Two of a racing quadcopter's four rotors turn anticlockwise, seen from above, and need this propeller. Heights are from the motor's seat face.

- 63.5 mm in diameter (2.5 inch class)
- Centred on a 1.5 mm shaft that stands 4.5 mm above the seat
- Driven by two M2 screws from above, 5 mm apart, one each side of the shaft
- The motor's bell, 14.2 mm across, turns just below the seat; nothing may hang under the seat face
- 1.8 N of lift at 38,000 rpm, for at most 17 mN m
- It strikes gates and grass and should bend rather than shatter; pilots replace it often, so it must be cheap
- 20,000 a year, plus spares

Cheap, tough and thin-bladed means moulded plastic. Polycarbonate would serve, but the factory fills blades this thin only in nylon, so it is unfilled PA6.

Three blades put more area into the fixed diameter than two. The chord is greatest, about 11 mm, at 12 mm radius, and narrows to a swept-back tip. The twist flattens outwards; at 22 mm radius the pitch is about 45 mm. Thickness falls from 1.5 mm near the hub to 0.7 mm at the tip, which keeps the mass inboard.

A blade weighs about 0.23 g, centred 16 mm out. At 3,980 rad/s it pulls with 0.00023 x 0.016 x 3,980² = 58 N, over some 11 mm² near the root: 5 MPa, which leaves the nylon's strength for strikes.

The hub is 9.6 mm across and 5 mm high, so the shaft ends inside it. Its bore is 1.55 mm for centring, and the screw holes are 2.1 mm. All blade edges stay above the seat face, clear of the bell.

CAD program (FreeCAD, mm):

```python
"""CCW propeller."""

import FreeCAD as App
import Part
from FreeCAD import Vector

SIDES = (1, -1)
HUB_D, HUB_H, HUB_BORE, PROP_SCREW_PITCH, PROP_SCREW_HOLE = 9.6, 5, 1.55, 5, 2.1
BLADES, CAMBER = 3, 0.04
BLADE_ROWS = [
    (2.8, (3.3, 4.1), (-2.6, 0.7), 1.7), (5, (4.7, 4.4), (-3.4, 0.5), 1.5), (8, (5.5, 4.6), (-4.3, 0.6), 1.25),
    (12, (5.8, 4.6), (-4.5, 0.8), 1.05), (17, (5.7, 4.5), (-4, 1.1), 0.9), (22, (5.3, 4.4), (-3.5, 1.5), 0.85),
    (26, (4.7, 4.2), (-3.1, 1.8), 0.8), (29, (3.8, 3.9), (-2.8, 1.9), 0.75), (30.7, (2.2, 3.2), (-2.9, 1.6), 0.75),
    (31.6, (-0.5, 2.2), (-3.1, 1.3), 0.7)]
FOIL = [(0, 0.4), (0.03, 0.76), (0.1, 0.93), (0.3, 1), (0.55, 0.98), (0.78, 0.9), (0.92, 0.72), (1, 0.33)]  # share of the chord, share of the thickness
PROP_HOLES = [(side * PROP_SCREW_PITCH / 2, 0) for side in SIDES]


def turned(profile):
    """A half section through (radius, z), turned about the z axis."""
    points = [Vector(r, 0, z) for r, z in profile]
    face = Part.Face(Part.makePolygon(points + points[:1]))
    return face.revolve(Vector(0, 0, 0), Vector(0, 0, 1), 360)


def spline(points, steps):
    curve = Part.BSplineCurve()
    curve.interpolate(Points=points, Parameters=steps)
    return curve.toShape()


def blade_section(r, leading, trailing, thickness):
    nose, tail = Vector(r, *leading), Vector(r, *trailing)
    arch = 4 * CAMBER * (nose - tail).Length
    upper, lower = ([nose + (tail - nose) * s + Vector(0, 0, arch * s * (1 - s) + way * thickness * share / 2) for s, share in FOIL] for way in SIDES)
    steps = [s + k / 40 for k, (s, _) in enumerate(FOIL)]
    return Part.Wire([spline(upper, steps), Part.makeLine(upper[-1], lower[-1]),
                      spline(lower, steps), Part.makeLine(lower[0], upper[0])])


def blade():
    return Part.makeLoft([blade_section(*row) for row in BLADE_ROWS], True, False, False, 8)


def hole(x, y, diameter):
    return Part.makeCylinder(diameter / 2, HUB_H + 2, Vector(x, y, -1))


propeller = turned([(0, 0), (HUB_D / 2 - 0.05, 0), (HUB_D / 2, HUB_H / 2), (HUB_D / 2 - 0.05, HUB_H), (0, HUB_H)])
top_rim = [e for e in propeller.Edges if isinstance(e.Curve, Part.Circle) and abs(e.CenterOfMass.z - HUB_H) < 1e-4]
propeller = propeller.makeFillet(0.3, top_rim)

first_blade = blade()
blades = [first_blade.rotated(Vector(0, 0, 0), Vector(0, 0, 1), k * 360 / BLADES) for k in range(BLADES)]
propeller = propeller.fuse(blades).removeSplitter()

propeller = propeller.cut(hole(0, 0, HUB_BORE))
for x, y in PROP_HOLES:
    propeller = propeller.cut(hole(x, y, PROP_SCREW_HOLE))

result = propeller
Part.show(result)
```
